Mud and water from the two left wheels of an outdoor robot must be kept off its body and cameras. Datum: robot's middle on the road; x left, y aft, z up, mm.

- Wheels: 260 across, 85 wide, centred at x 243, y ±182, z 130. They must come off sideways with this piece in place.
- Body side: flat, at x 178. In front, from y −304 at z 157 to y −281 at z 369, it turns inward, running 1.45 forward for each 1 inward.
- The piece is welded to a 2 mm aluminium strip at x 180 to 182 that screws to the body. The strip's top edge runs through (y, z) (−275, 325.5), (−83, 354), (117, 354), (305, 324.4).
- Nothing may pass x 325.
- Loads: grit, rain, a knock by hand.
- One per robot, 120 robots a year.

The load is light, so I take 1.5 mm 5052-H32, which welds to the strip. At 120 a year a pressed fender would never pay for its die. This one is faceted: laser cut, folded, welded at the corners and dressed.

The outer face stands at x 286, just outside the tyres at 285.5. Two arches of 133 mm radius, open at the bottom, leave 3 mm round the 260 mm wheels, which so slide straight out. Front, rear and three top facets fold in from this face.

The top follows the strip's line in three flats and falls outward by 10°, so that water runs off away from the body. The front facet runs on past the body's side and is cut to the slant of its corner, with a gap of 2.2 mm at its outer face and 1.35 mm at its back, since the edge is cut square; 1 mm less would leave only 0.35 mm there. The rear facet and the two rear flats of the top end at x 179, 1 mm off the body's side. At x 178 they would touch it, with no room for paint or an error in the folds. The lower edge lies at z 243 in front, 213 between the wheels and 238 behind.

The part in build123d (millimetres):

```python
"""Fender left."""

import functools
import math
from collections import namedtuple
from build123d import *

SIDES = (1, -1)
UP = (0, 0, 1)
DOWN = (0, 0, -1)
AFT = (0, 1, 0)
SKIN = 2
WELD_GAP = 0.1
FOAM_GAP = 2
PITCH = {2: 0.4, 2.5: 0.45, 3: 0.5, 4: 0.7, 5: 0.8, 6: 1, 8: 1.25, 10: 1.5, 12: 1.75, 16: 2}
AXLE_Y = 182
AXLE_Z = 130
SHELL_X, SKIRT_Z, DECK_Z, SHOULDER = 178, 157, 383, 14
NOSE_LOW, NOSE_HIGH, BROW_Y = (150, -343, 170), (156, -314, 360), -290
CORNER_RUN = 1.45
FRAME_BACK = FOAM_GAP + SKIN
TAIL_Y, TAIL_KNEE, DECK_REAR = 326, 321, 304
WINDOW_Z = 255
FENDER_X, FENDER_FALL, ARCH_R, FENDER_T = 286, 10, 133, 1.5
FENDER_GAP = 1  # between the inner edge and the shell's side, for paint and an error in the folds
FENDER_TOP = [(-312, 303), (-83, 337), (117, 337), (326, 304)]
FENDER_HEM = (243, 213, 238)  # front, between the wheels, rear


def leaning(low, high, z, x=0):
    """The place at height z on a face that runs from low to high, each (y, z), and looks to the left of that run."""
    run = Vector(0, high[0] - low[0], high[1] - low[1])
    return Location(Plane(origin=Vector(x, *low) + run * ((z - low[1]) / run.Z), x_dir=(1, 0, 0), z_dir=Vector(1, 0, 0).cross(run)))


NOSE = functools.partial(leaning, NOSE_LOW[1:], NOSE_HIGH[1:])
PORT = NOSE(WINDOW_Z)
FRAME = PORT * Pos(0, 0, -FRAME_BACK)
HIP = functools.partial(leaning, (DECK_REAR, DECK_Z), (TAIL_Y, TAIL_KNEE))


def polygon(points):
    return Face(Wire.make_polygon([Vector(p) for p in points]))


def disc(diameter):
    return Face(Wire.make_circle(diameter / 2))


def half_section(*points, edge=0.5):
    """The sketch of a turned piece from its corners (diameter, z), outside upward first. Square outer corners are chamfered."""
    rim, out = [Vector(d / 2, 0, z) for d, z in points], []
    for a, b, c in zip(rim[-1:] + rim, rim, rim[1:] + rim[:1]):
        come, go = (b - a).normalized(), (c - b).normalized()
        broken = edge and b.X > 0 and come.cross(go).Y < -0.95 and min((b - a).length, (c - b).length) > 1.5
        out += [b - come * edge, b + go * edge] if broken else [b]
    return polygon(out)


def drill_depth(bore):
    """How deep the drill's full diameter goes."""
    return bore.depth + (2.5 * PITCH[bore.d] if bore.blind and bore.kind == "tap" else 0)


def pilot(bore):
    """The drill that comes first."""
    return round(bore.d - {"tap": PITCH.get(bore.d, 1), "ream": 0.2}.get(bore.kind, 0), 2)


def hole(bore):
    """The room of a hole that enters at the origin and runs along -z."""
    mouth = [(bore.head, 0), (bore.d, (bore.d - bore.head) / 2)] if bore.head else [(bore.d, 0)]
    core, deep = pilot(bore), drill_depth(bore)
    end = [(core, -bore.depth), (core, -deep)] * (deep > bore.depth) + [(0, -deep - 0.3 * core)] if bore.blind else [(0, -bore.depth)]
    return Solid.revolve(half_section((0, 0), *mouth, (bore.d, -bore.depth), *end, edge=0), 360, Axis.Z)


def holes(table):
    return [hole(bore).moved(at) for bore, places in table for at in places]


def clipped(corners, normal, limit):
    """The part of a polygon that lies behind a plane."""
    kept = []
    for a, b in zip(corners, corners[1:] + corners[:1]):
        over_a, over_b = normal.dot(a) - limit, normal.dot(b) - limit
        if over_a < 1e-6:
            kept.append(a)
        if min(over_a, over_b) < -1e-6 and max(over_a, over_b) > 1e-6:
            kept.append(a + (b - a) * (over_a / (over_a - over_b)))
    return kept


def facets(planes):
    """The faces of the convex body that lies behind all the planes."""
    faces = {}
    for name, plane in planes.items():
        faces[name] = [plane.from_local_coords(p) for p in ((-2000, -2000), (2000, -2000), (2000, 2000), (-2000, 2000))]
        for other in planes.values():
            faces[name] = clipped(faces[name], other.z_dir, other.z_dir.dot(other.origin))
    return faces


class Facet:
    """One flat of a blank: its outer face as drawn to the sharp corners, and what bends and seams leave of it."""

    def __init__(self, corners, out=None):
        corners = [Vector(p) for p in corners]
        normal = sum((a.cross(b) for a, b in zip(corners, corners[1:] + corners[:1])), Vector()).normalized()
        way = -1 if out and normal.dot(Vector(out)) < 0 else 1
        self.drawn, self.normal, self.cuts = corners[::way], normal * way, []
        self.corners = list(self.drawn)
        across = Vector(0, 1, 0) if abs(normal.X) > 0.7 else Vector(1, 0, 0)
        self.plane = Plane(origin=corners[0], x_dir=across - self.normal * across.dot(self.normal), z_dir=self.normal)

    def edge_with(self, other):
        """The edge that this facet shares with another, or None."""
        for a, b in zip(self.drawn, self.drawn[1:] + self.drawn[:1]):
            along = (b - a).normalized()
            shared = [(p - a).dot(along) for p in other.drawn if (p - a).cross(along).length < 1e-4]
            if len(shared) > 1 and min(max(shared), (b - a).length) - max(min(shared), 0) > 0.5:
                return a, along

    def set_back(self, edge, distance):
        out = edge[1].cross(self.normal)
        self.corners = clipped(self.corners, out, out.dot(edge[0]) - distance)

    def face(self):
        outline = polygon(self.corners)
        return outline.cut(*self.cuts).face() if self.cuts else outline


Fold = namedtuple("Fold", "parent child start along angle setback")


class Blank:
    """A piece of sheet, bent at an inner radius of its thickness. The metal lies behind the facets' outer faces."""

    def __init__(self, thickness, corners, out=None):
        self.t, self.facets, self.folds = thickness, [Facet(corners, out)], []

    def flange(self, corners):
        child = Facet(corners)
        parent = next(f for f in self.facets if f.edge_with(child))
        start, along = parent.edge_with(child)
        if child.edge_with(parent)[1].dot(along) > 0:
            child = Facet(corners[::-1])
        inward = along.cross(child.normal)
        angle = math.degrees(math.atan2(inward.dot(parent.normal), inward.dot(along.cross(parent.normal))))
        setback = self.t * (2 if angle < 0 else 1) * math.tan(math.radians(abs(angle)) / 2)
        parent.set_back((start, along), setback)
        child.set_back((start, -along), setback)
        self.facets.append(child)
        self.folds.append(Fold(parent, child, start, along, angle, setback))

    def stop(self, point, normal, only=None):
        """Keeps the whole thickness behind a plane."""
        normal = Vector(normal).normalized()
        for facet in only or self.facets:
            facet.corners = clipped(facet.corners, normal, normal.dot(Vector(point)) + min(0, self.t * normal.dot(facet.normal)))

    def butt(self, thickness, neighbours, only=None):
        """Cuts the edges back to butt against these facets of another sheet, for a corner weld."""
        for facet in only or self.facets:
            for other in neighbours:
                if edge := facet.edge_with(other):
                    turn = math.acos(facet.normal.dot(other.normal))
                    lap = thickness * math.sin(turn) if turn < math.pi / 2 else (thickness - self.t * math.cos(turn)) / math.sin(turn)
                    facet.set_back(edge, lap + WELD_GAP)

    def close(self, other):
        """Fits this sheet into the open end of another, clear of the other's bends."""
        self.butt(other.t, other.facets)
        for fold in other.folds:
            half, out = math.radians(fold.angle) / 2, (fold.parent.normal + fold.child.normal).normalized()
            if fold.angle < -30:
                near = [f for f in self.facets if f.edge_with(fold.parent) and f.edge_with(fold.child)]
                if near:
                    self.stop(fold.start - out * (other.t * (2 / math.cos(half) - math.cos(half)) + WELD_GAP), out, near)

    def cut(self, outline, *points):
        """Cuts an outline, or a hole of that diameter, at each point."""
        for point in map(Vector, points):
            facet = min(self.facets, key=lambda f: abs(f.normal.dot(point - f.drawn[0])) + polygon(f.drawn).distance_to(point) / 10)
            foot = point - facet.normal * facet.normal.dot(point - facet.drawn[0])
            shape = outline if isinstance(outline, Face) else disc(outline)
            facet.cuts.append(shape.moved(Location(Plane(origin=foot, x_dir=facet.plane.x_dir, z_dir=facet.normal))))

    def span(self, fold):
        """The two ends of a bend, where it leaves the parent's flat."""
        reach = []
        for facet, way in ((fold.parent, -1), (fold.child, 1)):
            inward = fold.along.cross(facet.normal) * way
            reach.append([(p - fold.start).dot(fold.along) for p in facet.corners if abs((p - fold.start).dot(inward) - fold.setback) < 1e-4])
        root = fold.start - fold.along.cross(fold.parent.normal) * fold.setback
        return root + fold.along * max(map(min, reach)), root + fold.along * min(map(max, reach))


@functools.cache
def shell_facets():
    low, high = Vector(NOSE_LOW), Vector(NOSE_HIGH)
    planes = {"deck": Plane(origin=(0, 0, DECK_Z), z_dir=UP), "hem": Plane(origin=(0, 0, SKIRT_Z), z_dir=DOWN), "nose": Plane(FRAME),
              "brow": Plane(leaning(NOSE_HIGH[1:], (BROW_Y, DECK_Z), DECK_Z)), "tail": Plane(origin=(0, TAIL_Y, 0), z_dir=AFT),
              "hip": Plane(HIP(DECK_Z))}
    corner = Vector(1, CORNER_RUN, 0).cross(high - low)
    for s in SIDES:
        planes["side", s] = Plane(origin=(s * SHELL_X, 0, 0), z_dir=(s, 0, 0))
        planes["shoulder", s] = Plane(origin=(s * SHELL_X, 0, DECK_Z - SHOULDER), z_dir=(s, 0, 1))
        planes["corner", s] = Plane(origin=(s * low.X, low.Y, low.Z), z_dir=(s * corner.X, corner.Y, corner.Z))
    return facets(planes)


def fender_blank(side):
    """The outer face with its two arches; front, three top facets and rear fold in from it and are welded at the corners."""
    (front, _), (rear, _), rise = FENDER_TOP[0], FENDER_TOP[-1], math.tan(math.radians(FENDER_FALL))
    hem = [(rear, FENDER_HEM[2]), (AXLE_Y, FENDER_HEM[2]), (AXLE_Y, FENDER_HEM[1]), (-AXLE_Y, FENDER_HEM[1]), (-AXLE_Y, FENDER_HEM[0]), (front, FENDER_HEM[0])]
    outer = lambda y, z: Vector(side * FENDER_X, y, z)
    inner = lambda y, z, x=SHELL_X + FENDER_GAP: Vector(side * x, y, z + (FENDER_X - x) * rise * ((y, z) in FENDER_TOP))
    blank = Blank(FENDER_T, [outer(*p) for p in FENDER_TOP + hem], (side, 0, 0))
    line, corner = [hem[-1], *FENDER_TOP, hem[0]], Facet(shell_facets()["corner", side])

    def onto_corner(a, b):
        """Where the line from a to b comes within 2.2 of the shell's corner facet, measured square to it."""
        return a + (b - a) * ((corner.normal.dot(corner.drawn[0] - a) + 2.2) / corner.normal.dot(b - a))

    low, high = (onto_corner(outer(*p), inner(*p)) for p in line[:2])
    blank.flange([outer(*line[0]), outer(*line[1]), high, low])
    blank.flange([outer(*line[1]), outer(*line[2]), inner(*line[2]), onto_corner(inner(*line[1]), inner(*line[2])), high])
    for a, b in zip(line[2:], line[3:]):
        blank.flange([outer(*a), outer(*b), inner(*b), inner(*a)])
    nose, first, middle, last, tail = blank.facets[1:]
    blank.butt(FENDER_T, [first, last], only=[nose, middle, tail])
    blank.stop((side * (SHELL_X + FENDER_GAP), 0, 0), (-side, 0, 0), only=[middle, last])
    first.corners = [p + Vector(side * 0.4, 0, -0.4 * rise) * (abs(p.X) < SHELL_X + FENDER_GAP + 0.1) for p in first.corners]
    blank.cut(2 * ARCH_R, *[outer(end * AXLE_Y, AXLE_Z) for end in SIDES])
    return blank


def along(places, *heights):
    return [at * Pos(0, 0, z) for at in places for z in heights]


blank = fender_blank(1)
bores = ()

with BuildPart() as part:
    for facet in blank.facets:
        extrude(facet.face(), amount=blank.t, dir=-facet.normal)
    for fold in blank.folds:
        (a, b), depth = blank.span(fold), fold.parent.normal * blank.t
        axis = Axis(a + depth, -fold.along) if fold.angle > 0 else Axis(a - depth * 2, fold.along)
        add(Solid.revolve(polygon([a, b, b - depth, a - depth]), abs(fold.angle), axis))
    if bores:
        add(holes(bores), mode=Mode.SUBTRACT)

result = part.part
```
